Ten litres of water-based disinfectant ride in a robot's body in this vessel, whose level must show through a side window and which must empty almost fully; yearly need 200. From the middle of its floor, y rearward, it stands on two bearers 40 mm wide at y ±83, under two hold-down straps 20 mm wide at y ±49.5, in a room 180 × 260 mm and 290 mm high, which widens between the straps to body walls 119 mm from the middle; the window there is 52 mm wide and spans heights 17 to 225 mm, and a drip tray lies 44 mm below. Pump and drain fittings for 14 mm holes go in from below at x ±34, a return and a level probe likewise on top at (54, −97) and (−50, −97), and a 64 mm filler must end centrally 492 mm up.

A closed vessel with bulges on several sides suits rotomoulding, whose tool is affordable at 200 a year. Natural HDPE resists the liquid and lets the level show through. The wall is 4 mm.

The main box is 168 × 250 × 268 mm, which holds 160 × 242 × 260 mm = 10.1 litres inside before rounding. That is too tight for 10 litres, so a rib 76 mm wide and 210 mm high bulges 32 mm from each side. The two add about 0.9 litre. The left one brings the liquid to the window, 116 mm from the middle. Both fit between the straps, which keep the tank from sliding fore and aft.

A sump of 120 × 52 mm, 16 mm deep, hangs between the bearers. Pump and drain both draw from its floor, so little liquid stays behind.

Edges are rounded to 15 mm, and 10 mm at the sump, for even walls. The neck is moulded closed, then cut off at 492 mm; four 14 mm ports are drilled.

The model, in CadQuery:

```python
"""Tank."""

import cadquery as cq

LEVEL_Y = 53
FILLER_D = 64
TANK, TANK_R, TANK_WALL, TANK_Z, NECK_TOP = (168, 250, 268), 15, 4, 400, 892
SUMP = (120, 52, 16)
SUMP_R = 10
SUMP_X = 34
PORT_D = 14
SIGHT_RIB = (232, 76, 210, 20)  # across the tank, width, height, above its floor
RETURN_AT, PROBE_AT = (54, -44), (-50, -44)


def tank_form(inset, neck):
    """The tank as one solid: a box, a sight rib on each side between the straps, the sump and the filler neck."""
    across, width, height, above = SIGHT_RIB
    rib = (
        cq.Workplane("XY", origin=(0, 0, above + height / 2))
        .box(across - 2 * inset, width - 2 * inset, height - 2 * inset)
        .edges()
        .fillet(TANK_R - inset)
    )
    sump = (
        cq.Workplane("XY", origin=(0, 0, inset - SUMP[2]))
        .box(SUMP[0] - 2 * inset, SUMP[1] - 2 * inset, 2 * (SUMP[2] - inset) + 40, centered=(True, True, False))
        .edges()
        .fillet(SUMP_R - inset)
    )
    filler = (
        cq.Workplane("XY", origin=(0, 0, TANK[2] / 2))
        .circle(FILLER_D / 2 - inset)
        .extrude(neck - TANK[2] / 2)
    )
    form = (
        cq.Workplane("XY", origin=(0, 0, TANK[2] / 2))
        .box(*(size - 2 * inset for size in TANK))
        .edges()
        .fillet(TANK_R - inset)
        .union(rib)
        .union(sump)
        .union(filler)
    )
    walls = form.faces("%PLANE").vals()
    edges = [edge for face in walls for wire in face.innerWires() for edge in wire.Edges()]
    return form.newObject(edges).fillet(2.5 + inset)


TANK_PORTS = [
    *((x, 0, -SUMP[2]) for x in (SUMP_X, -SUMP_X)),
    *((x, y - LEVEL_Y, TANK[2]) for x, y in (RETURN_AT, PROBE_AT)),
]

ports = cq.Workplane("XY").pushPoints(TANK_PORTS).cylinder(4 * TANK_WALL, PORT_D / 2)

result = (
    tank_form(0, NECK_TOP - TANK_Z)
    .cut(tank_form(TANK_WALL, NECK_TOP - TANK_Z + 1))
    .cut(ports)
)
```
